- Lets a signalman feel which of three colours his lantern shows, and holds it there.
- Datum: the carrier's upright pivot axis; x and y in plan, z from the table.
- Carrier: a flat plate, underside at z = 169.5, with three radial notches 4 mm wide and 28° apart, straight-sided from 14.5 mm off the axis to the open rim at 26 mm. They pass over the point x = 0, y = -20, moving along x.
- Support: a fixed bridge, top face at z = 166.5, ending at x = 22. It takes two 2 mm rivets at x = 26.5, y = -17 and -23.
- Seated, it should press upward with about 3 N and leave no play in the notch.
- Leaving a notch may take at most 200 N·mm at the carrier, pivot friction included.
- Greased, damp air.
- 2,000 a year.

Spring and catch can be one strip of phosphor bronze, which does not rust: 0.4 mm thick, 10 mm wide, cut flat and formed.

From the bridge's edge to the nose it is 22 mm long, which gives 3 × 110,000 × 0.0533/22³ = 1.65 N/mm. The root is bent 5° further than it sits. That is 1.9 mm at the nose, so it presses with about 3 N.

The nose is a V with 38° flanks. They rest on both edges of the 4 mm notch, which takes up all play. Its rounded tip stands 1.2 mm inside the notch, so the force rises to about 5 N as it climbs out. With greased flanks that asks 5 × tan 46° × 20 = 104 N·mm, which leaves room for pivot friction.

At full lift the root sees 5.1 × 22 × 6/(10 × 0.4²) = 420 MPa, so the strip must be of spring temper.

The part in FreeCAD (millimetres):

```python
"""Detent leaf, drawn as it sits in a notch; it is formed with its root bent 5° further."""

from math import cos, radians, tan
import FreeCAD as App
import Part
from FreeCAD import Vector

LEAF = 0.4
HEAVY = 1.5
GAP = 0.2
RIVET = 2
EAR_Z = 168
BRIDGE_Z = EAR_Z - HEAVY
ARM_Z = 171.5
ARM_T = 2
DETENT_R, DETENT_W, DETENT_L, DETENT_FOOT, DETENT_PITCH, FLANK = 20, 10, 22, 26.5, 6, radians(38)
NOTCH_W = 4
APEX_Z = ARM_Z - ARM_T + NOTCH_W / 2 * tan(FLANK) - LEAF / cos(FLANK)
DETENT = [(DETENT_FOOT, BRIDGE_Z), (DETENT_L, BRIDGE_Z, 5), (4, APEX_Z - 4 * tan(FLANK), 1 + LEAF), (0, APEX_Z, 1), (-3.5, APEX_Z - 3.5 * tan(FLANK))]
DETENT_RIVETS = [(DETENT_FOOT, side * DETENT_PITCH / 2 - DETENT_R) for side in (-1, 1)]


def beside(path, gap):
    """The corners of the line that runs gap to the left of a section."""
    points = [Vector(*p[:2]) for p in path]
    left = [Vector(a.y - b.y, b.x - a.x).normalize() for a, b in zip(points, points[1:])]
    moved = []
    for point, corner, a, b in zip(points, path, left[:1] + left, left + left[-1:]):
        q = point + (a + b) * (gap / (1 + a.dot(b)))
        moved.append((q.x, q.y, corner[2] - gap * (1 if a.cross(b).z > 0 else -1) if corner[2:] else 0))
    return moved


def outline(corners):
    """The closed wire through these corners, of which the first is sharp, with a tangent arc in each corner that has a radius."""
    points = [Vector(*p[:2]) for p in corners]
    edges = []
    last = points[0]
    for before, point, after, corner in zip(points, points[1:], points[2:] + points[:1], corners[1:]):
        a, b = (point - before).normalize(), (after - point).normalize()
        half = a.getAngle(b) / 2
        lead = corner[2] * tan(half)
        start, end = point - a * lead, point + b * lead
        edges.append(Part.makeLine(last, start))
        if lead:
            middle = point + (b - a).normalize() * (corner[2] * (1 / cos(half) - 1))
            edges.append(Part.Arc(start, middle, end).toShape())
        last = end
    edges.append(Part.makeLine(last, points[0]))
    return Part.Wire(edges)


def strip(path, thickness):
    """The section of a sheet that lies to the left of path, or to the right if thickness is negative."""
    return Part.Face(outline(beside(path, 0) + beside(path, thickness)[::-1]))


leaf = strip(DETENT, -LEAF).extrude(Vector(0, 0, DETENT_W))
leaf.Placement = App.Placement(Vector(0, DETENT_W / 2 - DETENT_R, 0), App.Rotation(Vector(1, 0, 0), 90))

foot_r = (DETENT_PITCH + 1) / 2
near, far = [Vector(x, y, BRIDGE_Z) for x, y in DETENT_RIVETS]
across, along = Vector(foot_r, 0, 0), Vector(0, foot_r, 0)
foot = Part.Face(Part.Wire([
    Part.Arc(near - across, near - along, near + across).toShape(),
    Part.makeLine(near + across, far + across),
    Part.Arc(far + across, far + along, far - across).toShape(),
    Part.makeLine(far - across, near - across),
])).extrude(Vector(0, 0, LEAF))

holes = [Part.makeCylinder((RIVET + GAP) / 2, LEAF, rivet) for rivet in (near, far)]

result = leaf.fuse(foot).cut(holes).removeSplitter()
Part.show(result)
```
